A robot reducer's output carrier is split so that its insides can go in. This part is the rear half. Heights are measured forward from its rear face.

- It meets three iron posts at height 20, centred at 60, 180 and 300°, between radii 29 and 63. They are 26 mm wide at radius 38 and 45 mm at radius 53. The posts can be drilled and tapped.
- The joint passes 1,960 Nm in an emergency stop.
- Main bearing inner ring, 140 bore and 16 wide, with its rear side at height 5. A ring of about 1 mm behind it sets preload. This bearing and its twin in front share 2,156 Nm of tilt; a pull of 7,840 N on the output comes on this one.
- Three crank bearings at radius 42, at 0, 120 and 240°: cups 40 mm across, backs at 6.75. Each needs an adjustable stop behind it, reached from the rear, and must line up with its partner in the front half within 0.02 mm.
- A 35 mm shaft turns in the centre.
- A repair shop must be able to remove the plate and its bearing with ordinary tools.
- Yearly need: 5,000.

The hard demand is alignment with the front half. So the plate is sand cast in ductile iron, turned and drilled, then dowelled to its partner, line-bored and ground as a pair.

Six M10 screws at 53 mm radius, about 46 kN each, hold 2.2 kNm by friction at 0.15. Their heads sink into 18 x 11 mm counterbores. The dowel holes lie at radii 38, 38 and 41, so the plate fits only the way it was bored.

A 152 mm collar, 4 mm thick, backs the preload ring and the main bearing. The 39.98 mm cup seats run right through, with a circlip groove 42.5 across and 1.85 wide near the rear, so shim and circlip go in last.

For repair, three M6 threads over the posts push the plate off its dowels. Three notches in the collar reach in to radius 70.5, just outside the bearing's seat, for a puller's claws.

The part in FreeCAD (millimetres):

```python
"""Rear plate."""

import math
import FreeCAD as App
import Part
from FreeCAD import Vector

EDGE = 0.5
LEAD_IN = 1
MODULE = 1.75
GEAR_TEETH = 38
PINION_TEETH = 10
CRANKS = 3
CRANK_R = MODULE * (GEAR_TEETH + PINION_TEETH) / 2
MAIN_BORE = 140
MAIN_W = 16
MAIN_SEAT = MAIN_BORE + 0.02
SPACER_D, SPACER_T = 152, 1  # for bearings of full width; grades of 0.9 to 1.7 in steps of 0.01 give 0.05 of preload
PLATE_RIM = 4  # the rear plate's collar behind the spacer, which takes the tilt and the pull
NOTCH_D, NOTCH_R = 18, 79.5  # three notches in the collar let a puller behind spacer and inner ring
BAND_Z = PLATE_RIM + SPACER_T + MAIN_W
CENTRE_BORE = 36
LAND = 180 / CRANKS
SINK = 1  # a hole's mouth is this much wider
PLATE_T = BAND_Z - 1
SCREW_R = 53
SCREW_ANGLES = (-12, 12)
SCREW_HOLE = 11
HEAD_BORE = 18
HEAD_DEPTH = 11
DOWEL_HOLE = 8
DOWEL_RADII = (38, 38, 41)  # the odd one lets the plate on only as it was bored
PUSH_M, PUSH_R = 6, 60  # jacking threads over the posts push the plate off its dowels
TAPER_D = 40
TAPER_W = 13.25
CUP_SEAT = TAPER_D - 0.02  # N6: a light press, so that no cup crosses its seat when the torque reverses
WASHER_T = 1
SHIM_T = 1.2  # grades of 0.7 to 1.4 in steps of 0.01 give the crank's bearings 0.02 of preload
BORE_CLIP_T, BORE_GROOVE_D, BORE_GROOVE_W = 1.75, 42.5, 1.85  # DIN 472 40
REAR_CONE_Z = BAND_Z - WASHER_T
REAR_CLIP_Z = REAR_CONE_Z - TAPER_W - SHIM_T
REAR_GROOVE_Z = REAR_CLIP_Z - BORE_CLIP_T  # the circlip bears on its groove's outer flank


def polar(r, angle):
    return Vector(r * math.cos(math.radians(angle)), r * math.sin(math.radians(angle)), 0)


def on_lands(r, angles):
    """A pattern of holes, repeated on each land between two cranks."""
    return [polar(r, LAND + k * 360 / CRANKS + a) for k in range(CRANKS) for a in angles]


CRANK_SPOTS = [polar(CRANK_R, k * 360 / CRANKS) for k in range(CRANKS)]
SCREW_SPOTS, PUSH_SPOTS, NOTCH_SPOTS = on_lands(SCREW_R, SCREW_ANGLES), on_lands(PUSH_R, (0,)), on_lands(NOTCH_R, (0,))
DOWEL_SPOTS = [polar(r, LAND + k * 360 / CRANKS) for k, r in enumerate(DOWEL_RADII)]


def turned(points):
    """A closed outline of (radius, height), revolved about Z."""
    outline = Part.makePolygon([Vector(r, 0, z) for r, z in points + points[:1]])
    return Part.Face(outline).revolve(Vector(0, 0, 0), Vector(0, 0, 1), 360)


def crank_bore(z0, wall):
    """A seat for a cup, which goes in at z0; wall is the rest of the bore as (radius, height)."""
    return turned([(0, z0), (CUP_SEAT / 2 + EDGE, z0), (CUP_SEAT / 2, z0 + EDGE), *wall, (0, wall[-1][1])])


seat, rim, centre = MAIN_SEAT / 2, SPACER_D / 2, CENTRE_BORE / 2
cup, groove, groove_top = CUP_SEAT / 2, BORE_GROOVE_D / 2, REAR_GROOVE_Z + BORE_GROOVE_W
bore = crank_bore(0, [(cup, REAR_GROOVE_Z), (groove, REAR_GROOVE_Z), (groove, groove_top), (cup, groove_top), (cup, PLATE_T)])
plate = turned([(centre + EDGE, 0), (rim - EDGE, 0), (rim, EDGE), (rim, PLATE_RIM), (seat, PLATE_RIM), (seat, PLATE_T - LEAD_IN),
                (seat - LEAD_IN, PLATE_T), (centre, PLATE_T), (centre, EDGE)])

screw = turned([(0, 0), (HEAD_BORE / 2, 0), (HEAD_BORE / 2, HEAD_DEPTH), (SCREW_HOLE / 2, HEAD_DEPTH),
                (SCREW_HOLE / 2, PLATE_T), (0, PLATE_T)])
dowel = turned([(0, 0), ((DOWEL_HOLE + SINK) / 2, 0), (DOWEL_HOLE / 2, SINK / 2), (DOWEL_HOLE / 2, PLATE_T - SINK / 2),
                ((DOWEL_HOLE + SINK) / 2, PLATE_T), (0, PLATE_T)])
push = turned([(0, 0), ((PUSH_M + SINK) / 2, 0), (PUSH_M / 2, SINK / 2), (PUSH_M / 2, PLATE_T), (0, PLATE_T)])
notch = Part.makeCylinder(NOTCH_D / 2, PLATE_RIM)

for tool, spots in ((bore, CRANK_SPOTS), (screw, SCREW_SPOTS), (dowel, DOWEL_SPOTS), (push, PUSH_SPOTS), (notch, NOTCH_SPOTS)):
    for spot in spots:
        plate = plate.cut(tool.translated(spot))

result = plate.removeSplitter()
Part.show(result)
```
